Background: a round motor pod at the end of a drone's arm holds a speed controller, open from below. This part closes it.

Requirements, from the pod's axis, with 0° pointing away from the arm:
- It sits in a rebate 75.8 mm in diameter.
- It is drawn against a foam ring, 68 mm inside, which is squeezed from 2 to 1.4 mm.
- Four standoffs with M3 threads end at its inner face, on a 29 mm radius at 65°, 135°, 225° and 295°.
- The inner face lies 2.9 mm inside the pod's rim.
- Spray and grit come from below; damp that condenses inside must get out.
- It comes off for service with a hand tool, and survives being dropped on stone.
- The only steady load is the foam's push.
- Yearly need: 480.

The cover sees knocks and spray but hardly any load, so toughness matters more than stiffness. I choose polycarbonate sheet, 1.5 mm thick, which does not shatter when dropped. It sits within the 2.9 mm that the rim leaves.

It is a flat disc, so routing makes it complete in one set-up. A mould could add a lip, but the rebate already locates the edge.

The diameter is 75.4 mm, 0.2 mm clear of the rebate all round. Four 3.4 mm holes follow the standoffs, with 7 mm of sheet left outside each, enough to press on the foam ring between the screws.

Two 3 mm weep holes stand 30 mm from the centre, toward the arm and away from it. They lie inside the 68 mm ring, so damp can leave the pod without passing the seal.

The model, in CadQuery:

```python
"""Pod cover."""

import math
import cadquery as cq

CLEAR = {3: 3.4, 4: 4.5}  # clearance holes
WEEP_D = 3
WEEP_X = 30
POD_BOSS_R = 29
POD_BOSS_ANGLES = (65, 135, 225, 295)
COVER_T = 1.5
COVER_D = 75.4


def polar(radius, angles):
    return [(radius * math.cos(math.radians(a)), radius * math.sin(math.radians(a))) for a in angles]


POD_BOSSES = polar(POD_BOSS_R, POD_BOSS_ANGLES)

result = (
    cq.Workplane("XY")
    .circle(COVER_D / 2)
    .pushPoints(POD_BOSSES)
    .circle(CLEAR[3] / 2)
    .pushPoints([(-WEEP_X, 0), (WEEP_X, 0)])
    .circle(WEEP_D / 2)
    .extrude(COVER_T)
)
```
